- Keeps spray out of the seam between a motor pod's metal housing and its printed cover, and stops the cover rattling.
- Datum: the motor's axis, x toward the pod's nose.
- The housing's flat rim runs from x = -38 to x = 22 and is 36 mm wide outside. The room inside it starts at x = -35.5 and is 30.6 mm wide, with 5.2 mm corners. It is open toward the nose.
- The cover's rim starts at x = -37.7 and lies 1.35 mm below the housing's, give or take 0.3 mm.
- Two screws hold the cover, so the seal must close under a light force.
- The pod has to breathe at its nose.
- 400 a year.

A printed cover varies by 0.3 mm, so the seal needs plenty of travel at low force. Solid rubber would bow the cover between its two screws. Closed-cell foam gives way easily and doesn't soak up water.

I take 2 mm sheet. It is squeezed by 0.65 mm at the nominal gap, and by 0.35 to 0.95 mm at the extremes, so it always touches both rims.

The shape is a U that follows the rim: 2.7 mm wide along the sides and 2.2 mm across the back, where it starts flush with the cover. It stays open at the nose, where the pod breathes. It is cut flat from sheet and needs no tool of its own.

CAD program (CadQuery, mm):

```python
"""Pod gasket. It takes up the cover's play and keeps spray out of the seam. The pod breathes at its nose, so its board is lacquered."""

import cadquery as cq

PRINT_PLAY = 0.3
POD_W = 36
POD_BACK = -38
POD_FRONT = 22
POD_ROOM_BACK = -35.5
POD_ROOM_W = 30.6
POD_ROOM_CORNER = 5.2
NOSE_TIP = 39
GASKET_T = 2

room = (
    cq.Workplane("XY", origin=(POD_ROOM_BACK, 0, 0))
    .box(2 * NOSE_TIP, POD_ROOM_W, GASKET_T, centered=(False, True, False))
    .edges("|Z")
    .fillet(POD_ROOM_CORNER)
)

gasket = (
    cq.Workplane("XY", origin=(POD_BACK + PRINT_PLAY, 0, 0))
    .box(POD_FRONT - POD_BACK - PRINT_PLAY, POD_W, GASKET_T, centered=(False, True, False))
    .cut(room)
)

result = gasket
```
